One clamp of a robot gripper leans in under the moulding, and its finger housing must keep out of the moulding's way. Measure y inward from the mounting face and z up from the gripper's rim.

The moulding's edge arrives from below on a line that ends at y 4, z −76.5 and slopes 23° outward going down. Keep everything 2 mm off that line with the clamp open. Closed, the finger's tip must hold at least 4 mm of a 3 to 6 mm rim.

The finger is 9.8 mm thick, with axles 64 mm apart carrying 13 × 4 mm rollers. Its tip ends 30 mm inward of the upper axle and 59 below; its cylinder pin lies 45.5 outward and 104 below. The cylinder (247 N, 40 mm stroke) hangs by a 9.8 mm lug from a 4 mm pin at y −29.5, z 1.5; its rod runs 33 mm beside that pin, and the finger's pin is 111.5 mm along it with the rod in. A channel, 44.2 × 5 mm, takes the housing, with M5 threads at x ±16, z −22 and −60.

We need six a year.

Because the edge's path slopes outward, the open finger has to retreat much further than a vertical slot allows. I slant the upper slot by 14°, so the whole finger moves out as it drops, and let the lower slot's crank end at y −47. The open tip then stands about 4 mm off the path.

For the pinch, the lower slot runs almost straight at y −21 between z −81 and −88. There the tip holds 4 to 5 mm of rim.

The cheeks follow the same line. Their inner edge is cut back from z −77 down, and on the outside they grow to y −58 to surround the long crank. Corners are rounded to 9 mm.

The rest is a fork milled from 7075-T6 and hard anodised: 5 mm cheeks, a 10 mm gap, slots 13.6 mm wide, and 5 mm flanges with slotted screw holes for height setting.

The part in CadQuery (millimetres):

```python
"""End cam housing."""

import math
import cadquery as cq

M3 = 3
M4 = 4
M5 = 5
M6 = 6
CLEAR = {M3: 3.4, M4: 4.5, M5: 5.5, M6: 6.6}
FORK_LEAD = 0.5
STROKE = 40
CYL_LENGTH = 79
ROD_OUT = 6
CAP_T = 9
LUG_REACH = 33
HOUSING_W, GAP, HOUSING_DEPTH, HOUSING_TOP, HOUSING_FOOT, BACK_T = 20, 10, 40, 7, -129, 7.5
BACK_END, BACK_CORNER = -62, 4.5
CREST = 4
FLANGE_W, FLANGE_T, FLANGE_TOP, FLANGE_FOOT = 44, 5, -10, -72
FLANGE_X, FLANGE_SCREWS_Z, FLANGE_SLOT = 16, (-22, -60), 9
FLANGE_MIDDLE, FLANGE_PILOT = sum(FLANGE_SCREWS_Z) / 2, 3.8
PIVOT_Y, PIVOT_Z = -29.5, 1.5
ROLLER_D = 13
SLOT_PLAY = 0.3  # at each side of a roller; the rod pulls off centre and so keeps each roller on one wall
SLOT_W, SLOT_Y, SLOT_KICK, SLOT_BEND = ROLLER_D + 2 * SLOT_PLAY, -18, 8, 9
OVERRUN_IN, OVERRUN_OUT = 2, 3  # the slots run on past both ends of the stroke: the cylinder's stroke may be 1.5 long, and its rod 1.3 long or short
CAM_SLANT, CAM_STRAIGHT_Y, CAM_STRAIGHT, CAM_KICK = 14, -21, (7, 20), 19
END_FOOT = [(-HOUSING_DEPTH, -89), (-58, -103), (-58, -125), (-46, -125), (-11, -101), (0, -77)]  # the end clamp's cheeks are cut back along the moulding's way
END_FOOT_R = 9
AXLE_SPAN = 64
TAIL_Y = -45.5
TAIL_Z = -104
PIN_D = 4
CLEVIS_PIN = 22


def turn(y, z, angle):
    """A point of the housing's side view, turned about the origin."""
    c, s = math.cos(math.radians(angle)), math.sin(math.radians(angle))
    return cq.Vector(y * c - z * s, y * s + z * c)


FINGER_LEAN = math.degrees(math.asin(SLOT_KICK / AXLE_SPAN))
ROD_REACH = CAP_T / 2 + CYL_LENGTH + ROD_OUT + CLEVIS_PIN
TAIL = turn(TAIL_Y, TAIL_Z, -FINGER_LEAN)
TAIL_OUT = PIVOT_Y - SLOT_Y - TAIL.x
AXLE_TOP = PIVOT_Z - TAIL.y - math.sqrt(LUG_REACH**2 + ROD_REACH**2 - TAIL_OUT**2)


def slot_way():
    """Down the upper slot, in the housing's side view."""
    return turn(0, -1, -CAM_SLANT)


def finger_point(axle, kick, y, z):
    """A point of the finger in the housing's side view, with the lower axle that far outside the upper."""
    return axle + turn(y, z, -math.degrees(math.asin(kick / AXLE_SPAN)))


def axle_ends():
    """The upper axle with the rod in and with the rod out."""
    top, down = cq.Vector(SLOT_Y, AXLE_TOP), slot_way()
    arm = finger_point(top, CAM_KICK, TAIL_Y, TAIL_Z) - cq.Vector(PIVOT_Y, PIVOT_Z)
    return top, top + down * (math.sqrt(LUG_REACH**2 + (ROD_REACH + STROKE) ** 2 - arm.cross(down).Length ** 2) - arm.dot(down))


def cam_track(overrun=0):
    """Centre line of the lower slot: in over the upper ramp, straight down, out over the lower ramp."""
    top, low = (finger_point(axle, kick, 0, -AXLE_SPAN) for axle, kick in zip(axle_ends(), (SLOT_KICK, CAM_KICK)))
    first, last = (cq.Vector(CAM_STRAIGHT_Y, top.y - drop) for drop in CAM_STRAIGHT)
    points = [top + (top - first).normalized() * overrun, first, last, low]
    return cq.Wire.makePolygon([cq.Vector(0, p.x, p.y) for p in points]).fillet(SLOT_BEND)


mouth_end = FLANGE_FOOT

top, low = axle_ends()
down, roller = slot_way(), finger_point(low, CAM_KICK, 0, -AXLE_SPAN)

housing = (
    cq.Workplane("YZ")
    .polyline([(0, HOUSING_TOP - CREST), (-CREST, HOUSING_TOP), (-HOUSING_DEPTH + CREST, HOUSING_TOP), (-HOUSING_DEPTH, HOUSING_TOP - CREST), *END_FOOT])
    .close()
    .extrude(HOUSING_W / 2, both=True)
    .edges("|X")
    .filter(lambda edge: edge.Center().z < 0)
    .fillet(END_FOOT_R)
)
flange = cq.Workplane(origin=(0, -FLANGE_T, FLANGE_FOOT)).box(
    FLANGE_W, FLANGE_T, FLANGE_TOP - FLANGE_FOOT, centered=(True, False, False)
)
housing = housing.union(flange)

# the gap between the cheeks
gap = cq.Workplane(origin=(0, -BACK_T - 2 * HOUSING_DEPTH, HOUSING_FOOT)).box(
    GAP, 2 * HOUSING_DEPTH, HOUSING_TOP - HOUSING_FOOT, centered=(True, False, False)
)
housing = housing.cut(gap)

# its lead-in for the finger and the lug
lead_w = GAP + 2 * FORK_LEAD
lead_in = (
    cq.Workplane("ZX", origin=(0, -HOUSING_DEPTH, mouth_end / 2 + HOUSING_TOP))
    .slot2D(2 * HOUSING_TOP - mouth_end + lead_w, lead_w)
    .extrude(2 * FORK_LEAD, taper=45)
)
housing = housing.cut(lead_in)

# from z -62 down, 10 above the flanges' foot, the back is open for the finger
back = (
    cq.Workplane(origin=(0, -BACK_T, BACK_END + HOUSING_FOOT))
    .box(GAP, BACK_T, -HOUSING_FOOT, centered=(True, False, False))
    .edges("|Y")
    .fillet(BACK_CORNER)
)
housing = housing.cut(back)

# the cam slot and the straight slot above it
cam_slot = (
    cq.Workplane("YZ")
    .newObject(cam_track(OVERRUN_IN).offset2D(SLOT_W / 2))
    .toPending()
    .extrude(HOUSING_W / 2, both=True)
)
housing = housing.cut(cam_slot)
for start, end in ((roller, roller + down * OVERRUN_OUT), (top - down * OVERRUN_IN, low + down * OVERRUN_OUT)):
    middle = (start + end) * 0.5
    slot = (
        cq.Workplane("YZ")
        .center(middle.x, middle.y)
        .slot2D((end - start).Length + SLOT_W, SLOT_W, 90 - CAM_SLANT)
        .extrude(HOUSING_W / 2, both=True)
    )
    housing = housing.cut(slot)

pivot = cq.Workplane("YZ").center(PIVOT_Y, PIVOT_Z).circle(PIN_D / 2).extrude(HOUSING_W, both=True)
housing = housing.cut(pivot)

flange_holes = (
    cq.Workplane("XZ")
    .pushPoints([(x, z) for x in (-FLANGE_X, FLANGE_X) for z in FLANGE_SCREWS_Z])
    .slot2D(FLANGE_SLOT, CLEAR[M5], 90)
    .pushPoints([(-FLANGE_X, FLANGE_MIDDLE), (FLANGE_X, FLANGE_MIDDLE)])
    .circle(FLANGE_PILOT / 2)
    .extrude(FLANGE_T)
)
housing = housing.cut(flange_holes)

result = housing
```
